When a truck couples to a cage, a hook holds the cage's rail from behind and below. Upper jaws, one at each side of the hook, must keep the rail from jumping out.

1. Datum: the rear face of an upright steel plate, and the rail's normal centre height. The plate's top is 48 mm above that height.
2. Rail: 16 mm round, centre 26 mm behind the plate. It may rise 20 mm, and no more.
3. The hook is 10 mm thick. Its tooth starts 34 mm behind the plate, and its tip rises to 37 mm.
4. Each jaw's mid-plane is 47 mm from the hook's.
5. Each jaw carries a sensor on its inner face, 32 × 16 × 12 mm, with M3 threads 24 mm apart. It looks straight down on the rail.
6. Everything must stay 25 mm from the hook, for fingers.
7. Load: 200 N upward on one jaw.
8. The truck backs onto rails that may stand high.

Make 400 a year.

A rail of 8 mm radius that may rise 20 mm sets the jaw's lower edge at 28 mm above its normal centre. The plate ends at 48 mm, so the jaw is 20 mm high and is welded to the plate over its full height.

It is laser cut from 5 mm S355 and reaches 60 mm back. That is well past the hook's tooth at 34 mm, so jaws and hook together close the space round the rail. The lower edge slopes up by 5 mm over the last 14 mm, which leads a high rail underneath as the truck backs up.

Two 3.4 mm holes put the sensor's middle 27 mm from the plate, within 1 mm of the rail's centre, with its lower face 4 mm above the jaw's edge, out of the rail's way. With the sensor fitted, 47 − 2.5 − 12 − 5 = 27.5 mm remain to the hook.

At the weld, 200 N × 26 mm on a section of 5 × 20 mm gives 16 MPa.

The part in build123d (millimetres):

```python
"""Keeper."""

from functools import cache
from build123d import *

LEFT, RIGHT = SIDES = (-1, 1)
HANGING = (Align.CENTER, Align.CENTER, Align.MAX)
CLEAR = {3: 3.4, 4: 4.5, 5: 5.5, 6: 6.6, 8: 9, 10: 11}


def both(*spots):
    """The spots of the right side, and before them those of the left."""
    return [(s * x, y) for s in SIDES for x, y in spots]


PLATE = 5
KEEPER = (60, 20)
CART_SENSOR_AT = (27, 12)
CART_SENSOR_SCREWS = both((12, 0))


def moved(spots, by):
    return [(x + by[0], y + by[1]) for x, y in spots]


def outline(corners, plane=Plane.XY):
    """A polygon; a third number rounds that corner."""
    with BuildSketch(plane) as sketch:
        Polygon(*[c[:2] for c in corners], align=None)
        for corner in corners:
            if len(corner) > 2:
                fillet(sketch.vertices().sort_by_distance(corner[:2])[0], corner[2])
    return sketch.sketch


def holes(spots, d, depth=None, plane=Plane.XY):
    """Round holes into the plane, right through without a depth."""
    with Locations(*[plane.location * Pos(*spot) for spot in spots]):
        if depth:
            Cylinder(d / 2, depth, align=HANGING, mode=Mode.SUBTRACT)
        else:
            Hole(d / 2)


@cache
def make_keeper():
    """The upper jaw. The hook's tip rises between a pair of them, which shuts the rail in on all sides; each stands over a finger's 25 from the hook (ISO 13854).
    x runs back from the plate's rear face, and y up from the jaw's lower edge, which is 28 above the rail's normal centre."""
    length, height = KEEPER
    with BuildPart() as part:
        extrude(outline([(0, 0), (length - 14, 0, 10), (length, 5, 2), (length, 10, 2), (length - 14, height, 10), (0, height)]), PLATE / 2, both=True)
        holes(moved(CART_SENSOR_SCREWS, CART_SENSOR_AT), CLEAR[3])
    return part.part


result = make_keeper()
```
